This pan closes the underside of an outdoor robot and carries its battery: from the middle of the base plate's underside, it fastens to six M4 threads at x 0 and ±150, y ±141 mm, and presses on a 6 mm wide foam frame centred on x ±183, y ±134, 3 mm thick in a groove 2 mm deep. The battery, 330 × 108 mm and 9.1 kg (three times that over a kerb), stands in a 2 mm tray with its base 110 below the plate, and an 80 mm fan with screws on a 71.5 mm square sits inside each flank, 46 below the plate, and its screws run on into a hood outside, which is open underneath. Four 280 mm wheels, axles 164 below the plate, steer ±90° about vertical axes at x ±185, y ±224, with tyres 2 to 52 outboard of those axes; water must drain, fingers must not reach the fans, and 100 are needed a year.

A pressed pan would need a tool that 100 a year can't pay for, so this is 2 mm 5052 sheet, laser-cut and bent, with its corners welded tight.

The flanks stand 368 mm apart, 3 mm clear of each straight tyre. At floor level a steering tyre sweeps about 138 mm round its axis. Upright ends under the rim would be struck, so the floor is short and the ends climb at 58°.

The ends finish in flat lips for the six screws, which share 9.1 × 9.81 × 3 = 268 N, or 45 N each. Lips and flank edges press on the foam.

Each flank has nine upright slots of 70 × 4 mm, with 2.5 mm bars between them, and four screw holes for fan and hood. The hood is open underneath, so the slots themselves must keep fingers out. The blades turn about 3 mm behind the flank's outside, and ISO 13857 asks for 2 mm behind a 4 mm slot. Six slots 7 mm wide would need 20 mm; the narrow ones have 13% less open area than those. Five 8 mm holes take drain valves: one near each corner of the floor and one inside the tray.

The part in build123d (millimetres):

```python
"""Belly. z = 0 is the top of the base plate, 8 above its underside. Its four corner seams and their reliefs are welded shut; the beads aren't drawn."""

import math
from build123d import *

CLEAR = {2.5: 2.9, 3: 3.4, 4: 4.5, 5: 5.5, 6: 6.6}
BOTH = (-1, 1)
HANGING = (Align.CENTER, Align.CENTER, Align.MAX)


def corners(x, y):
    return [(i * x, j * y) for j in BOTH for i in BOTH]


def level(z, up=1):
    """A face at height z that looks up or down, with the piece's own x and y."""
    return lambda x, y: Location((x, y, z), (0 if up > 0 else 180, 0, 0))


def side(x, out=1):
    """A face across x that looks toward out, with the piece's own y and z."""
    return lambda y, z: Location((x, y, z), (0, 90 * out, 0))


def spots(face, points):
    return [face(*p) for p in points]


def holes(face, points, d, depth, mouth=0):
    """Plain holes into a face; mouth is the diameter of a 90 degree countersink or lead-in."""
    with Locations(*spots(face, points)):
        Cylinder(d / 2, depth, align=HANGING, mode=Mode.SUBTRACT)
        if mouth:
            Cone(d / 2, mouth / 2, (mouth - d) / 2, align=HANGING, mode=Mode.SUBTRACT)


def outline(points, plane=Plane.XY, radius=0):
    """A sketch through corners (u, v) or (u, v, corner radius)."""
    area = sum(a[0] * b[1] - b[0] * a[1] for a, b in zip(points, [*points[1:], points[0]]))
    with BuildSketch(plane) as sketch:
        Polygon(*(p[:2] for p in (points if area > 0 else points[::-1])), align=None)
        for p in points:
            if r := p[2] if len(p) > 2 else radius:
                fillet(sketch.vertices().sort_by_distance((*p[:2], 0))[0], r)
    return sketch.sketch


def flange(plane, a, b, angle, shape, t):
    """Bends a flange from the edge a to b of a sheet that lies on plane, left of that edge; the inner radius is one thickness.
    shape runs along the bend from its middle, and outward from where the bend ends. Gives the flange's plane."""
    a, b = plane.from_local_coords(a), plane.from_local_coords(b)
    along, middle, half = (a - b).normalized(), (a + b) / 2, (a - b).length / 2
    hinge = Axis(middle + plane.z_dir * (2 * t if angle > 0 else -t), along * math.copysign(1, angle))
    root = Face(Wire.make_polygon([a, b, b + plane.z_dir * t, a + plane.z_dir * t]))
    revolve(root, hinge, abs(angle))
    face = Plane(hinge.position + (middle - hinge.position).rotate(Axis((0, 0, 0), hinge.direction), abs(angle)), along, plane.z_dir.rotate(Axis((0, 0, 0), hinge.direction), abs(angle)))
    extrude(outline([(half, 0), *shape, (-half, 0)], face), t, dir=face.z_dir)
    return face


PLATE_T = 8
SHEET_T = 2
BELLY_Z, BELLY_HALF, BELLY_SLOPE, BELLY_LIP = -122, (180, 59), 58, 16
BELLY_SCREWS = [(x, s * 141) for s in BOTH for x in (-150, 0, 150)]
BELLY_SIDE = BELLY_HALF[0] + 2 * SHEET_T  # it passes between the tyres
DRAINS, DRAIN_HOLE = [*corners(171, 45), (0, 0)], 8  # in each corner of the floor, and within the battery's tray
FAN_Z = -54
FAN_PITCH = 71.5
VENT_SLOT, VENT_PITCH, VENT_COUNT = (70, 4), 6.5, 9  # bars of 2.5 stand between the slots, which at 4 keep fingers from the fan's blades, 3 behind the outside
FAN_SCREWS = [(y, FAN_Z + z) for y, z in corners(FAN_PITCH / 2, FAN_PITCH / 2)]


def square_flange(half, length):
    return [(half, length), (-half, length)]


(x, y), t, slope = BELLY_HALF, SHEET_T, math.radians(BELLY_SLOPE)
floor = Plane.XY.offset(BELLY_Z)
length = (-PLATE_T - t - BELLY_Z - 3 * t * (1 - math.cos(slope))) / math.sin(slope)
height, wide = -PLATE_T - BELLY_Z - 2 * t - 0.2, x + t - 0.5
flare = lambda v: y + 2 * t * math.sin(slope) + (v + 2 * t * math.cos(slope)) / math.tan(slope)
with BuildPart() as belly:
    extrude(outline([(i * a, j * b) for i, j, way in ((1, -1, 1), (1, 1, -1), (-1, 1, 1), (-1, -1, -1)) for a, b in [(x - 3, y), (x - 3, y - 3), (x, y - 3)][::way]], floor), t)
    for s in BOTH:
        ramp = flange(floor, (s * (x - 3), s * y), (-s * (x - 3), s * y), BELLY_SLOPE, [(x - 3, 3), (wide, 3), (wide, length), (-wide, length), (-wide, 3), (3 - x, 3)], t)
        flange(ramp, (wide, length), (-wide, length), -BELLY_SLOPE, square_flange(wide, BELLY_LIP), t)
        flange(floor, (s * x, -s * (y - 3)), (s * x, s * (y - 3)), 90, [(y - 3, 3), (flare(3), 3), (flare(height), height), (-flare(height), height), (-flare(3), 3), (3 - y, 3)], t)
        with BuildSketch(Plane((s * BELLY_SIDE, 0, FAN_Z), (0, 0, 1), (s, 0, 0))):
            with GridLocations(0, VENT_PITCH, 1, VENT_COUNT):
                SlotOverall(*VENT_SLOT)
        extrude(amount=-t, mode=Mode.SUBTRACT)
        holes(side(s * BELLY_SIDE, s), FAN_SCREWS, CLEAR[3], t)
    holes(level(-PLATE_T), BELLY_SCREWS, CLEAR[4], t)
    holes(level(BELLY_Z + t), DRAINS, DRAIN_HOLE, t)

result = belly.part
```
